To centre each terminal under the crimping blades, a setter shifts this part sideways by 8 mm, 1 mm to the left and 7 mm to the right, on the feed lever of a crimping applicator; it carries the pawl bracket out over the strip. Heights are taken down from the lever's pivot and depths forward from the floor of the lever's channel, which is 3 mm deep and runs from 61.5 to 78 mm: an M4 lock screw enters the floor at 67 mm and 1 mm right of the pivot, an M4 adjusting screw lies across at 74 mm, 5 mm forward, with a 1.3 mm thread run-out at its left end, and the bracket, 18 mm wide and centred under the pivot at zero shift, hangs below 81.5 mm, from 22 to 38 mm forward. The bracket has a tongue 12.94 mm wide and 1 mm high, is held by an M4 screw 30 mm forward and must be settable by 4 mm across the strip. The feed force is 17 N, at the claw 34.4 mm forward, and 1,000 are needed yearly.

Two settings meet in this part: sideways for the terminal and front to back for the claw. It is therefore a slide with a beam, milled from one piece of C45 so that no joint between them can shift.

The slide is 18 mm long and 16.44 mm high, 0.06 mm less than the channel. A slot of 12 × 4.5 mm round the 4 mm lock screw gives 12 − 4 = 8 mm of travel and also forms the end stops. The adjusting screw has 16 mm of thread, after a 2 mm relief that swallows its run-out.

The beam is 18 mm wide and 5.5 mm thick. A groove 13 mm wide and 1 mm deep keeps the bracket square, while a slot of 8.5 × 4.5 mm lets it move across the strip. Sideways, the feed bends the beam's root, where 15 mm of its width meet the slide 9 mm forward, with only about 17 × (34.4 − 9) / (4.5 × 15² / 6) = 2.6 MPa, so the screws and guides set the sizes. The block is tumbled and blackened.

CAD program (OpenSCAD, mm):

```openscad
// Feed block, at zero shift. x runs right and z up from the lever's pivot;
// y runs to the back, and the channel's floor lies at y = 32.

$fn = 96;
eps = 0.01;

CLEAR_M4 = 4.5;
PLAY = 0.06;
EDGE = 0.5;

CHANNEL_Y = 32;
CHANNEL_Z = [-78, -61.5];
ADJUSTER_Y = 27;
ADJUSTER_Z = -74;
ADJUSTER_D = 4;
RELIEF = 2;
SLIDE_X = [-12, 6];
SLIDE_Y = 23;
SLIDE_Z = [CHANNEL_Z[0] + PLAY / 2, CHANNEL_Z[1] - PLAY / 2];
LOCK_X = 1;
LOCK_Z = -67;
FEED_SET = [-1, 7];
BEAM_X = 9;
BEAM_Z = [-81.5, -76];
BEAM_ROOT = 28.5;
KEY_W = 13;
KEY_H = 1;
BEAM_SLOT = 8.5;
BRACKET_Y = [-6, 10];
PAWL_Y = [-2.5, 6.5];
PAWL_MID = (PAWL_Y[0] + PAWL_Y[1]) / 2;

module block(x, y, z) {
    translate([x[0], y[0], z[0]])
        cube([x[1] - x[0], y[1] - y[0], z[1] - z[0]]);
}

module rod(d, z0, z1) {
    translate([0, 0, z0])
        cylinder(d = d, h = z1 - z0);
}

// Slot of width d between two end centres.
module slot(a, b, d) {
    hull() {
        translate(a) circle(d = d);
        translate(b) circle(d = d);
    }
}

module beam() {
    translate([0, 0, BEAM_Z[0]])
        linear_extrude(BEAM_Z[1] - BEAM_Z[0])
            polygon([
                [-BEAM_X, BRACKET_Y[0]],
                [BEAM_X, BRACKET_Y[0]],
                [BEAM_X, SLIDE_Y],
                [SLIDE_X[1], SLIDE_Y],
                [SLIDE_X[1], BEAM_ROOT],
                [SLIDE_X[0], BEAM_ROOT],
                [SLIDE_X[0], SLIDE_Y],
                [-BEAM_X, SLIDE_Y]
            ]);
}

module keyway() {
    block([-KEY_W / 2, KEY_W / 2],
          [BRACKET_Y[0] - eps, BEAM_ROOT + eps],
          [BEAM_Z[0] - eps, BEAM_Z[0] + KEY_H]);
}

module lock_slot() {
    middle = LOCK_X - (FEED_SET[0] + FEED_SET[1]) / 2;
    end = LOCK_X - FEED_SET[0] - 0.25;
    translate([0, CHANNEL_Y + eps, 0])
        rotate([90, 0, 0])
            linear_extrude(CHANNEL_Y - SLIDE_Y + 2 * eps)
                slot([2 * middle - end, LOCK_Z], [end, LOCK_Z], CLEAR_M4);
}

module beam_slot() {
    reach = (BEAM_SLOT - CLEAR_M4) / 2;
    translate([0, 0, BEAM_Z[0] - eps])
        linear_extrude(BEAM_Z[1] - BEAM_Z[0] + 2 * eps)
            slot([0, PAWL_MID - reach], [0, PAWL_MID + reach], CLEAR_M4);
}

// Tapped through, with a relief at the mouth.
module adjusting_screw() {
    translate([SLIDE_X[0], ADJUSTER_Y, ADJUSTER_Z])
        rotate([0, 90, 0]) {
            rod(ADJUSTER_D, -EDGE, SLIDE_X[1] - SLIDE_X[0] + eps);
            rod(CLEAR_M4, -eps, RELIEF);
        }
}

module slide() {
    difference() {
        union() {
            block(SLIDE_X, [SLIDE_Y, CHANNEL_Y], SLIDE_Z);
            beam();
        }
        keyway();
        lock_slot();
        beam_slot();
        adjusting_screw();
    }
}

slide();
```
